A rover's rear suspension beam must come to rest quietly at 25° of swing to either side, even when a single wheel carries the 1.1 kN that rests on that beam, 435 mm from the pivot. The beam is an aluminium tube, 60 mm wide, whose flat underside runs 34.5 mm below the pivot. Two fixed studs, 13.9 mm in diameter, stand 47.5 mm to each side of the pivot and 75.7 mm below it, with 25 mm between their shoulders and circlips, of which about 20 mm lies under the beam's flat, since its edges are rounded to 2 mm; one part is needed a year, in dry sand.

At the end of its swing the beam should land on a face, not an edge, because its wall is thin. So the stop has two slopes, each lying exactly where the beam's underside is at 25°.

Each slope is 40 mm long and centred 75 mm from the pivot. The force there is about 1.1 × 435 / 75 = 6.4 kN. Over 40 × 20 mm of contact that is 8 MPa, which acetal carries easily, and it does not mark the aluminium or need grease.

One block on both studs serves both directions and can't turn. It is 24.8 mm thick, which leaves 0.2 mm under the circlips. Each slope passes 7 mm above its stud's hole, so the load goes almost straight into the stud. The block is milled from plate.

The part in build123d (millimetres):

```python
"""Rear bogie stop."""

from collections import namedtuple
from build123d import *

SIDES = (-1, 1)
BEAM_Y = 455
PIN_INSET = 20  # the pins at the beam's ends lie this far inboard of BEAM_Y
LEAD = 0.5
Taper = namedtuple("Taper", "bore d t cone cup race")  # ISO 355; cone and cup: the rings' widths
REAR_BEARING = Taper(bore=30, d=55, t=17, cone=17, cup=13, race=(44, 51))  # 32006, C0 44 kN; 20.5 kN at both rear wheels' peak
SHIELD_T = 0.3
Bogie = namedtuple("Bogie", "arm swing w stack seat collar rows")  # w: the beam's width; stack: over a pair of bearings; seat and collar: at the central pivot; rows: of screws under the blocks
REAR_BOGIE = Bogie(arm=BEAM_Y - PIN_INSET, swing=25, w=60, stack=51.8, seat=(REAR_BEARING.d, REAR_BEARING.t + SHIELD_T), collar=56, rows=(-18, 18))  # wide, since its wheels' thrust twists it
BEAM_WALL = 3
BLOCK_H = 63
STOP_WALL, STOP_BORE, STOP_COLLAR, STOP_Y, STOP_REACH, STOP_FACE = 7, 14, 28, (-33, -8), 75, 40
BEAM_UNDER = BLOCK_H / 2 + BEAM_WALL
X, Y, Z = Vector(1, 0, 0), Vector(0, 1, 0), Vector(0, 0, 1)
HANGING = (Align.CENTER, Align.CENTER, Align.MAX)


def at(x=0, y=0, z=0, up=Z, along=None):
    """A place whose z axis points along up."""
    up = Vector(up)
    return Location(Plane((x, y, z), along or (Y if abs(up.X) > 0.9 else X), up))


def outline(*corners, plane=Plane.XY):
    """A sketch through corners (u, v) or (u, v, radius)."""
    with BuildSketch(plane) as sketch:
        points = [c[:2] for c in corners]
        clockwise = sum((b[0] - a[0]) * (b[1] + a[1]) for a, b in zip(points, points[1:] + points[:1])) > 0
        Polygon(*points[::-1 if clockwise else 1], align=None)
        for u, v, size in (c for c in corners if len(c) > 2):
            corner = sketch.vertices().sort_by_distance((u, v, 0))[0]
            fillet(corner, size) if size > 0 else chamfer(corner, -size)
    return sketch.sketch


def bored(places, d, depth):
    """Flat-bottomed or through holes that go in against each place's z axis."""
    with Locations(*places):
        Cylinder(d / 2, depth, align=HANGING, mode=Mode.SUBTRACT)


def coned(places, d, bottom_d, depth, z=0):
    with Locations(*[p * Pos(0, 0, -z) for p in places]):
        Cone(bottom_d / 2, d / 2, depth, align=HANGING, mode=Mode.SUBTRACT)


def seat(places, d, depth):
    """A bore with a lead-in."""
    bored(places, d, depth)
    coned(places, d + 2 * LEAD, d, LEAD)


def under_beam(swing, reach, depth=0):
    """A place on or below the beam's underside at the end of its swing."""
    point = Vector(reach, -BEAM_UNDER - depth).rotate(Axis.Z, -swing)
    return point.X, point.Y


def stop_places(swing):
    x, y = under_beam(swing, STOP_REACH, STOP_WALL + STOP_BORE / 2)
    return [(s * round(x, 1), round(y, 1)) for s in SIDES]


swing = REAR_BOGIE.swing

near, far = (under_beam(swing, STOP_REACH + s * STOP_FACE / 2) for s in SIDES)
studs, t = stop_places(swing), STOP_Y[1] - STOP_Y[0] - 0.2
flank = [near, far, (far[0], studs[0][1] - STOP_COLLAR / 2, 4)]
with BuildPart() as stop:
    extrude(outline(*flank, *[(-x, *rest) for x, *rest in flank[::-1]]), t)
    seat([at(x, y, t) for x, y in studs], STOP_BORE, t)

result = stop.part
```
